We need the fixed axle for a split roller under a pool robot, 40,000 a year. Measure from the roller's middle, the same both ways.

The two roller halves turn on it independently at 50 rpm, in plastic bores of 10.3 mm from 0.15 to 14 mm. A belt pulley turns on it from 145 to 181.8 mm, also in a 10.3 mm bore, and must be kept from moving outward. Beyond that, a stepped hole of 10.2 mm in the side cover takes the axle's end; it narrows to 7.8 mm at 192.4 mm.

Worst load: the robot, full of water, set down on one roller. That puts 125 N on the middle, carried at the pulleys' inner ends. It stays in chlorinated or salt water for years and must come out for service.

The bores call for a 10 mm shaft with 0.3 mm of play. With 125 N in the middle of a 290 mm span, the moment is 125 × 290 / 4 = 9.1 N m. A 10 mm round bar then sees about 92 MPa, well within 316 stainless, which also suits the water.

Bright bar is already round and smooth enough to run in plastic, so only the ends are worked: faced, chamfered 1 mm and grooved. The length is 384 mm, which leaves 0.4 mm to the step in each cover's hole.

A groove 8 mm across and 1.3 mm wide starts 182 mm from the middle, just outside the pulley. It takes a standard retaining clip that pulls off sideways. The groove lies outside the loaded span, so it doesn't weaken the axle.

The part in FreeCAD (millimetres):

```python
"""Axle."""

import FreeCAD as App
import Part
from FreeCAD import Vector

AXLE_D, AXLE_END, CLIP_X, CLIP_GROOVE_D, CLIP_GROOVE_W = 10, 192, 182, 8, 1.3  # DIN 6799 size 8


def turned(*corners):
    """Revolves a section of (radius, height) corners about the Z axis."""
    points = [Vector(x, 0, z) for x, z in corners]
    section = Part.Face(Part.makePolygon(points + points[:1]))
    return section.revolve(Vector(0, 0, 0), Vector(0, 0, 1), 360)


r = AXLE_D / 2
half = [
    (r, CLIP_X),
    (CLIP_GROOVE_D / 2, CLIP_X),
    (CLIP_GROOVE_D / 2, CLIP_X + CLIP_GROOVE_W),
    (r, CLIP_X + CLIP_GROOVE_W),
    (r, AXLE_END - 1),
    (r - 1, AXLE_END),
    (0, AXLE_END),
]
axle = turned(*[(x, -z) for x, z in half[::-1]], *half)

result = axle
Part.show(result)
```
